The long walls of a floor register's box hang under its walk-on face and carry two cross bearers. One shape should serve both walls. Datum: middle of the box, at the face's top; y outward, depths downward.

- Face: its underside is at depth 1.2, flat out to y = 63, and the wall is joined to it.
- Bearers: 1.5 mm thick, at x = ±50.5. Their bodies end at y = 46.05, and tenons 3.5 mm high at depths 7 and 13 reach y = 47.6. One bearer's end brings up to 450 N down.
- End plates: 1 mm thick, inner faces at x = ±121, with slots 1 × 8.2 mm centred at y = 46.5, depths 11 and 34. The wall must hold the plates.
- Shut damper blades end at y = 44.2. On one side the blade comes down to depth 43.1, on the other up to 43.9. Close the gap there.
- Damp air. 400,000 a year.

This wall hangs from the face, holds the end plates and seals a blade's edge, all in one folded strip of 0.6 mm DC01. It comes from a progressive die and is primed after welding.

A 12 mm flange turns outward under the face for spot welds. At the bottom a 6 mm flange turns inward, between the two depths where the blades stop. One blade can close down on it and the other up against it, so the same piece serves both sides. It overlaps the blade's edge by 3.5 mm.

Two tabs at each end, 8 mm wide, pass through the end plates and fold over them, so the plates need no welds or screws.

The bearers stand in slots with 0.1 mm of room. At the worst load each tenon puts 225 N on 1.5 × 0.6 mm, or 250 MPa, so the slot's edge may bed in slightly. Thicker sheet would cure that at the cost of weight.

The model, in CadQuery:

```python
"""Box side. Its tabs are drawn as folded over the end plates"""

import cadquery as cq
from cadquery.selectors import NearestToPointSelector

FACE_T = 1.2
BEAD_X = 50.5
SIDE_L, BOX_W, SIDE_T, FLANGE_W, SILL_W = 242, 93.4, 0.6, 12, 6
TAB_DEPTHS, TAB_W, TAB_L, TAB_BEND = (11, 34), 8, 4, 0.2  # tabs of the sides, folded over the end plates
PLATE_T = 1
FIT = 0.1  # room round a tab or tenon, and for paint
BEARER_T = 1.5
TENON_DEPTHS = (7, 13)
TENON_W = 3.5
WING_Z = -3.5
AXLE_DEPTH = 40
END_X = SIDE_L / 2
WALL_Y = BOX_W / 2 - SIDE_T
SILL_Y, SILL_Z = BOX_W / 2 - SILL_W, WING_Z - AXLE_DEPTH


def side_rail():
    """A side without its tabs: weld flange, wall and sill."""
    t = SIDE_T
    outer_y, flange_y = WALL_Y + t, BOX_W / 2 + FLANGE_W
    sill_top, sill_bottom = SILL_Z + t / 2, SILL_Z - t / 2
    rail = (
        cq.Workplane("YZ")
        .polyline([
            (flange_y, -FACE_T),
            (WALL_Y, -FACE_T),
            (WALL_Y, sill_top),
            (SILL_Y, sill_top),
            (SILL_Y, sill_bottom),
            (outer_y, sill_bottom),
            (outer_y, -FACE_T - t),
            (flange_y, -FACE_T - t),
        ])
        .close()
        .extrude(END_X, both=True)
        .edges(
            NearestToPointSelector((0, outer_y, -FACE_T - t))
            + NearestToPointSelector((0, WALL_Y, sill_top))
        )
        .fillet(t)
        .edges(
            NearestToPointSelector((0, WALL_Y, -FACE_T))
            + NearestToPointSelector((0, outer_y, sill_bottom))
        )
        .fillet(2 * t)
    )
    slots = (
        cq.Workplane("XZ", origin=(0, WALL_Y, 0))
        .pushPoints([(x, -depth) for x in (-BEAD_X, BEAD_X) for depth in TENON_DEPTHS])
        .rect(BEARER_T + FIT, TENON_W + FIT)
        .extrude(-t)
    )
    return rail.cut(slots)


t = SIDE_T
tab_x = END_X + PLATE_T
tab = (
    cq.Workplane("XY")
    .polyline([
        (END_X, WALL_Y),
        (tab_x, WALL_Y),
        (tab_x, WALL_Y - TAB_L),
        (tab_x + t, WALL_Y - TAB_L),
        (tab_x + t, WALL_Y + t),
        (END_X, WALL_Y + t),
    ])
    .close()
    .extrude(TAB_W / 2, both=True)
    .edges(NearestToPointSelector((tab_x, WALL_Y, 0)))
    .fillet(TAB_BEND)
    .edges(NearestToPointSelector((tab_x + t, WALL_Y + t, 0)))
    .fillet(TAB_BEND + t)
)

side = side_rail()
for depth in TAB_DEPTHS:
    end_tab = tab.translate((0, 0, -depth))
    side = side.union(end_tab).union(end_tab.mirror("YZ"))

result = side
```
